Two air-driven fingers lie side by side, and only one may ever be drawn in. A passive piece between them has to enforce this, with or without air. Datum: the axis of a fixed 2.5 mm hardened pin midway between them, y toward the finger tips.

- The fingers' inner flanks are at x ±3.79.
- Fully out, each heel ends at y -3.4. Its inner 1.5 mm slopes forward at 20° and runs into the flank with R0.8. A finger drawn in goes 8.5 mm further back.
- With one finger in, the other may move at most 0.4 mm, against a pull of 26 N.
- Both together may be at most 1.5 mm back.
- The pocket runs from y -5.95 to 2.55 and is 14.5 mm wide and 3.2 mm high.
- Greased; 3,000 a year.

A rocking plate with two lobes does this without a spring. The lobes have a radius of 0.7 mm and lie 4.5 mm behind the pin and 3.69 mm aside. Over both, the plate measures 8.8 mm, while the gap between the flanks is 7.6 mm, so one lobe always stands behind a heel.

A finger coming in swings its lobe inward by 8° and holds it there with its flank. The other lobe then locks the far heel with 0.2 to 0.3 mm of play. With neither finger in, both can go back by about 1.1 mm, play included.

The sides are hollowed to R2.5, so that a heel's corner meets only the lobe. The locked heel presses 28 N on a 3 mm wide line, about 700 MPa, so I use stainless 420, milled from bar and hardened. The bore is 2.6 mm, free on the pin, with both edges chamfered. At 3 mm thick, the plate has 0.2 mm to spare in its pocket.

The model, in CadQuery:

```python
"""Cam."""

from math import acos, atan2, cos, hypot, radians, sin
import cadquery as cq

PLAY, FINGER_PLAY = 0.06, 0.08  # between the swung lobe and the flank that holds it, and across a finger in its channel
LEAD_IN = 0.3
AXIS_X = 7.25
CHANNEL = 7
FINGER_W = CHANNEL - FINGER_PLAY
CAM_SWING = 8
CAM_BORE = 2.6
CAM_HUB_R = 2.3
LOBE_R = 0.7
LOBE_BACK = 4.5
CAM_HOLLOW_R = 2.5  # clears the heel's corner, so that only the lobe bears
CAM_T = 3  # under its pocket the channels' inner walls still reach above the fingers' centre line
FLANK_X = AXIS_X - FINGER_W / 2
LOBE_X = (FLANK_X - PLAY - LOBE_R + LOBE_BACK * sin(radians(CAM_SWING))) / cos(radians(CAM_SWING))


def cam_plan():
    """A triangle with hollow sides and rounded corners: the hub, and a lobe behind it on each side."""
    lobe, span = cq.Vector(LOBE_X, -LOBE_BACK), hypot(LOBE_X, LOBE_BACK)
    to_hub, to_lobe = CAM_HOLLOW_R + CAM_HUB_R, CAM_HOLLOW_R + LOBE_R
    angle = atan2(-LOBE_BACK, LOBE_X) + acos((span ** 2 + to_hub ** 2 - to_lobe ** 2) / (2 * span * to_hub))
    hollow = cq.Vector(cos(angle), sin(angle)) * to_hub
    on_hub = hollow * (CAM_HUB_R / to_hub)
    on_lobe = lobe + (hollow - lobe) * (LOBE_R / to_lobe)
    back_y = -LOBE_BACK - LOBE_R
    return (
        cq.Workplane("XY")
        .moveTo(on_hub.x, on_hub.y)
        .threePointArc((hollow.x - CAM_HOLLOW_R, hollow.y), (on_lobe.x, on_lobe.y))
        .threePointArc((LOBE_X + LOBE_R, -LOBE_BACK), (LOBE_X, back_y))
        .lineTo(-LOBE_X, back_y)
        .threePointArc((-LOBE_X - LOBE_R, -LOBE_BACK), (-on_lobe.x, on_lobe.y))
        .threePointArc((CAM_HOLLOW_R - hollow.x, hollow.y), (-on_hub.x, on_hub.y))
        .threePointArc((0, CAM_HUB_R), (on_hub.x, on_hub.y))
        .close()
    )


cam = cam_plan().extrude(CAM_T)
cam = cam.cut(cq.Workplane("XY").circle(CAM_BORE / 2).extrude(CAM_T))
cam = cam.edges("%CIRCLE").filter(lambda e: e.IsClosed()).chamfer(LEAD_IN)

result = cam
```
